- Guides one carbon brush of a DC motor and brings it current.
- Datum: motor axis and the face of an insulating plate. r runs outward, h up from the plate.
- Brush: 4 mm wide, 5 mm high, sliding on the plate along r. When new it reaches from r = 7 to 17.3. It wears 5 mm and must then still be held over 4 mm.
- Its pigtail, 0.6 mm, leaves one side at r = 16.1, h = 2.9, and travels with it. It should end the travel before the brush runs out.
- A spring of 0.45 mm wire follows the brush's back from the side, at h = 2.8.
- Plate: 2 mm thick, with two slots, r = 9.45 to 13.05, from 2.05 to 3.05 mm either side of the brush's middle.
- Commutator radius 7; housing bore radius 19.
- 1.2 A steady, 13 A briefly. Lead, pigtail and capacitor are soldered on.
- 40,000 a year.

The piece must conduct, take solder and be cheap at 40,000 a year. That is 0.4 mm brass strip, blanked, bent and tinned.

It is a channel open toward the plate, 4.1 mm wide and 5.1 mm high inside: 0.1 mm of play lets the brush slide without rocking. It runs from r = 8.3, 1.3 mm off the commutator, to r = 17.8. A brush worn by 5 mm has its back at r = 12.3 and keeps 4 mm in the channel.

Both side walls have a slot 1.4 mm wide at h = 2.9, open at the outer end, so spring and pigtail can follow the brush. It ends at r = 10.8. There the pigtail stops the brush before it can leave the guide or wear down to its wire.

A tang on each wall, 3.5 mm wide, goes through the plate and is folded 4.5 mm outward behind it. The tangs hold the guide without screws and serve as solder tags.

The model, in FreeCAD:

```python
"""Brush guide. x is r; z = 0 is the plate's face and z runs into the plate, so h = -z."""

import math
import FreeCAD as App
import Part
from FreeCAD import Vector

PLATE_T = 2
BRUSH_W, BRUSH_H, BRUSH_BACK, BRUSH_PLAY = 4, 5, 17.3, 0.1
BRUSH_WEAR = 5
PIGTAIL_D, PIGTAIL_R = 0.6, BRUSH_BACK - 1.2
GUIDE_T, GUIDE_BEND, GUIDE_FROM, GUIDE_TO = 0.4, 0.4, 8.3, 17.8
GUIDE_SLOT_FROM, GUIDE_SLOT_W, GUIDE_SLOT_Z = PIGTAIL_R - BRUSH_WEAR - PIGTAIL_D / 2, 1.4, 2.9
TANG_FROM = 9.5
TANG_W = 3.5
TANG_L = 4.5
GUIDE_W, GUIDE_H = BRUSH_W + BRUSH_PLAY, BRUSH_H + BRUSH_PLAY
TANG_FLAT_L = PLATE_T + TANG_L - 2 * GUIDE_BEND + math.pi / 2 * (GUIDE_BEND + GUIDE_T / 2)


def outline(x, *corners):
    """A face across the x axis at x: corners as (y, z) or (y, z, fillet radius)."""
    points = [Vector(x, c[0], c[1]) for c in corners]
    starts, ends, arcs = [], [], []
    for i, corner in enumerate(corners):
        p = points[i]
        if len(corner) == 2:
            starts.append(p)
            ends.append(p)
            arcs.append(None)
            continue
        radius = corner[2]
        before = (points[i - 1] - p).normalize()
        after = (points[(i + 1) % len(points)] - p).normalize()
        half = before.getAngle(after) / 2
        start = p + before * (radius / math.tan(half))
        end = p + after * (radius / math.tan(half))
        middle = p + (before + after).normalize() * (radius / math.sin(half) - radius)
        starts.append(start)
        ends.append(end)
        arcs.append(Part.Arc(start, middle, end).toShape())
    edges = []
    for i, arc in enumerate(arcs):
        if arc:
            edges.append(arc)
        edges.append(Part.LineSegment(ends[i], starts[(i + 1) % len(starts)]).toShape())
    return Part.Face(Part.Wire(edges))


folded = True

inner, outer = GUIDE_W / 2, GUIDE_W / 2 + GUIDE_T
if folded:
    tang = [(outer, PLATE_T, GUIDE_BEND), (outer + TANG_L, PLATE_T), (outer + TANG_L, PLATE_T + GUIDE_T),
            (inner, PLATE_T + GUIDE_T, GUIDE_BEND + GUIDE_T)]
else:
    tang = [(outer, TANG_FLAT_L), (inner, TANG_FLAT_L)]

guide = outline(
    GUIDE_FROM,
    (-outer, 0),
    (-outer, -GUIDE_H - GUIDE_T, GUIDE_BEND + GUIDE_T),
    (outer, -GUIDE_H - GUIDE_T, GUIDE_BEND + GUIDE_T),
    (outer, 0),
    (inner, 0),
    (inner, -GUIDE_H, GUIDE_BEND),
    (-inner, -GUIDE_H, GUIDE_BEND),
    (-inner, 0),
).extrude(Vector(GUIDE_TO - GUIDE_FROM, 0, 0))

# The slot has a round inner end and runs out past the end of the guide
slot_r = GUIDE_SLOT_W / 2
slot_x = GUIDE_SLOT_FROM + slot_r
top = Vector(slot_x, -GUIDE_W, -GUIDE_SLOT_Z + slot_r)
bottom = Vector(slot_x, -GUIDE_W, -GUIDE_SLOT_Z - slot_r)
run = Vector(GUIDE_TO - GUIDE_SLOT_FROM, 0, 0)
slot_end = Part.Arc(top, Vector(GUIDE_SLOT_FROM, -GUIDE_W, -GUIDE_SLOT_Z), bottom).toShape()
slot_sides = Part.makePolygon([bottom, bottom + run, top + run, top])
slot = Part.Face(Part.Wire([slot_end] + slot_sides.Edges)).extrude(Vector(0, 2 * GUIDE_W, 0))
guide = guide.cut(slot)

tang = outline(TANG_FROM, (inner, 0), (outer, 0), *tang).extrude(Vector(TANG_W, 0, 0))
guide = guide.fuse([tang, tang.mirror(Vector(0, 0, 0), Vector(0, 1, 0))]).removeSplitter()

result = guide
Part.show(result)
```
